This part carries the linear rails and belt drive of a sliding table; 112 N of table and work roll along it, and 300 are needed a year. From mid-travel at its underside, y running back, it rests on cross bars at y −180, 85 and 250, in notches 112.2 mm wide with M5 threads at x ±23.5. On top, 10 mm up, lie two rails, 15 mm wide and 400 mm long, at x ±38, with M3 screws every 40 mm from y ±20; end blocks sit 12 mm up, held by M4 screws from below at x ±50, y ±215. A motor plate hangs below at y 190.5 (M4 at x ±12, 36 mm before and behind), its 22 mm pulley passing up and shifting 2 mm either way, while an M6 idler pin seats 6 mm up at y −190.5 and a sensor lead drops at x 23, y −198.

Both rails must be straight and parallel, so one piece of 6061 carries them, milled in one clamping and anodised. It is 112 mm wide to drop into the bars' notches, and 480 mm long to reach from the front end block to the far edge of the rear bar.

The rail seats lie 2 mm below the 12 mm edges. Each rail's outer side is pushed against that shoulder, which aligns it without a gauge.

Between the rails a 34 mm channel goes down to 6 mm. It gives the belt room and forms the floor for the idler pin and motor plate screws. The 33 x 27 mm slot lets the pulley through with room for its tensioning.

The M5 heads are sunk between channel and rail, so nothing stands in the carriage's way.

On the longest span, 265 mm, 112 N at the middle bends the bare section (about 9,400 mm⁴) by 0.07 mm. The steel rails reduce that further.

CAD program (build123d, mm):

```python
"""Y bed."""

from build123d import *

CLEARANCE = {2: 2.4, 3: 3.4, 4: 4.5, 5: 5.5, 6: 6.6, 8: 9}
COUNTERBORE = {2: 4.4, 3: 6.5, 4: 8, 5: 10, 6: 11}
RAIL_15 = dict(w=15, h=10, pitch=40, hole=(3.5, 6, 4.5), top=16, gap=4, block=(42.1, 26.7, 32), screws=(20, 25), m=3, deep=4)
UP = (0, 0, 1)
AFT = (0, 1, 0)
RIGHT = (1, 0, 0)


def both(v, about=0):
    return about - v, about + v


def grid(us, vs):
    return [(u, v) for u in us for v in vs]


def row(pitch, count, about=0):
    return [about + pitch * (k - (count - 1) / 2) for k in range(count)]


def rail_holes(rail, length, about=0):
    return row(rail["pitch"], int((length - 8) // rail["pitch"]) + 1, about)


BAR_YS = (85, 350, 515)
TENSION_SCREWS = grid(both(36), both(12))
FLOOR_T = 6
PULLEY_HOLE = (33, 27)
BUFFER = 15
TOOL_Y = 265
Y_TRAVEL = 300
BED_W = 112
BED_T = 12
BED_YS = (-220, 260)
BED_SEAT, CHANNEL = 10, 17
BED_SCREWS = grid(both(23.5), [y - TOOL_Y for y in BAR_YS])
Y_RAIL_X = 38
Y_RAIL_L = 400
Y_RAIL_SCREWS = grid(both(Y_RAIL_X), rail_holes(RAIL_15, Y_RAIL_L))
Y_CENTRES = 381
CARRIAGE_L = 90
END_Y = Y_TRAVEL / 2 + CARRIAGE_L / 2 + BUFFER
END_T = 10
END_SCREW_X = 50
Y_SENSOR_X = 20


def facing(way, points):
    return [Location(Plane(origin=p, z_dir=way)) for p in points]


def top(z, spots):
    return facing(UP, [(x, y, z) for x, y in spots])


def slots(spots, length, width, angle=0):
    with BuildSketch() as flat:
        with Locations(*spots):
            SlotOverall(length, width, rotation=angle)
    return flat.sketch


def slab(axis, sketch, start, end, mode=Mode.ADD):
    """Extrudes a sketch along x (drawn in y, z), y (drawn in x, z) or z (drawn in x, y)."""
    plane, way = {"x": (Plane.YZ.offset(start), RIGHT), "y": (Plane.XZ.offset(-start), AFT), "z": (Plane.XY.offset(start), UP)}[axis]
    extrude((plane.location * sketch).faces(), amount=end - start, dir=way, mode=mode)


def cut(axis, sketch, start, end):
    slab(axis, sketch, start, end, Mode.SUBTRACT)


def block(x0, x1, y0, y1, z0, z1, mode=Mode.ADD):
    with Locations(((x0 + x1) / 2, (y0 + y1) / 2, (z0 + z1) / 2)):
        Box(abs(x1 - x0), abs(y1 - y0), abs(z1 - z0), mode=mode)


def turned(*profile):
    """A solid of revolution about z from (diameter, z) points."""
    with BuildPart() as solid:
        with BuildSketch(Plane.XZ):
            Polygon(*[(d / 2, z) for d, z in profile], align=None)
        revolve(axis=Axis.Z)
    return solid.part


def sink(places, *profile):
    """Holes of this (diameter, depth) profile."""
    tool = turned((0, 0), *[(d, -depth) for d, depth in profile])
    with Locations(*places):
        add(tool, mode=Mode.SUBTRACT)


def drill(places, d, depth):
    sink(places, (d, 0), (d, depth), (0, depth))


def clear(places, m, depth):
    drill(places, CLEARANCE[m], depth)


def counterbore(places, m, depth, deep=None):
    deep = deep or m + 0.2
    sink(places, (COUNTERBORE[m], 0), (COUNTERBORE[m], deep), (CLEARANCE[m], deep), (CLEARANCE[m], depth), (0, depth))


def tap_through(places, m, depth):
    drill(places, m, depth)


shoulder = Y_RAIL_X + RAIL_15["w"] / 2
with BuildPart() as bed:
    block(*both(BED_W / 2), *BED_YS, 0, BED_T)
    block(*both(shoulder), *BED_YS, BED_SEAT, BED_T, Mode.SUBTRACT)
    block(*both(CHANNEL), *BED_YS, FLOOR_T, BED_T, Mode.SUBTRACT)
    cut("z", slots([(0, Y_CENTRES / 2)], *PULLEY_HOLE, 90), 0, FLOOR_T)
    tap_through(top(FLOOR_T, [(y, Y_CENTRES / 2 + x) for x, y in TENSION_SCREWS]), 4, FLOOR_T)
    drill(top(FLOOR_T, [(0, -Y_CENTRES / 2)]), 6.1, FLOOR_T)
    tap_through(top(BED_SEAT, Y_RAIL_SCREWS), 3, BED_SEAT)
    counterbore(top(BED_SEAT, BED_SCREWS), 5, BED_SEAT)
    clear(top(BED_T, grid(both(END_SCREW_X), both(END_Y + END_T / 2))), 4, BED_T)
    drill(top(BED_SEAT, [(Y_SENSOR_X + 3, -END_Y + 12)]), 6.6, BED_SEAT)  # the sensor's lead

result = bed.part
```
